A 10-inch tablet sits behind a window in a robot's back and needs holding from inside. Visitors press on its screen, with 30 N at most.

Datum: the tablet's centre, y along its length.
- Tablet: 170 x 246 x 10 mm, 520 g, face against the window.
- A plastic bar, 10 mm thick and level with the tablet's rear face, lies beyond each end, from y = 123.4 to 135.4 mm. Each has two pilot holes for 3.5 mm tapping screws, at x = ±14, y = ±129.4.
- Plugs leave the tablet's lower end through notches that start 37 mm to each side.
- A stop button's body begins 143 mm below the centre.
- The tablet must come out with a screwdriver.
- 200 a year.

Tablet and bars are level at the rear, so a flat strip across all three clamps the tablet without a bend. It is laser-cut from 2 mm aluminium sheet and left bare, since nobody sees it.

A press on the screen pushes the tablet against the strip. The tablet is stiff and bears near its ends, about 6 mm from the screws, so the strip hardly has to bend and 2 mm is enough.

The strip is 44 mm wide. That takes the screws at ±14 mm with 6 mm of metal outside each hole, and stays 15 mm clear of the plug notches. At 270.8 mm long it ends level with the bars, almost 8 mm short of the stop button. The four holes are 4 mm for 3.5 mm screws. The corners are rounded to 4 mm, because hands and cables pass here.

The part in FreeCAD (millimetres):

```python
"""Tablet clamp."""

import FreeCAD as App
import Part
from FreeCAD import Vector

SIDES = (1, -1)  # left (+x), right
TAPPING_CLEAR = 4
TABLET = (170, 246, 10)
BAR_W, CLAMP_W, CLAMP_T, CLAMP_SCREWS = 12, 44, 2, 28


def grid(x, y, at=(0, 0)):
    """The corners of a rectangle x by y."""
    return [(at[0] + i * x / 2, at[1] + j * y / 2) for i in SIDES for j in SIDES]


BAR_Y = TABLET[1] / 2 + 0.4
CLAMP_SPOTS = grid(CLAMP_SCREWS, 2 * BAR_Y + BAR_W)

length = 2 * (BAR_Y + BAR_W)
plate = Part.makeBox(CLAMP_W, length, CLAMP_T, Vector(-CLAMP_W / 2, -length / 2, 0))
corners = [
    e
    for e in plate.Edges
    if e.BoundBox.ZLength > CLAMP_T / 2
]
plate = plate.makeFillet(4, corners)

holes = [
    Part.makeCylinder(TAPPING_CLEAR / 2, CLAMP_T + 2, Vector(x, y, -1))
    for x, y in CLAMP_SPOTS
]
clamp = plate.cut(holes)

result = clamp
Part.show(result)
```
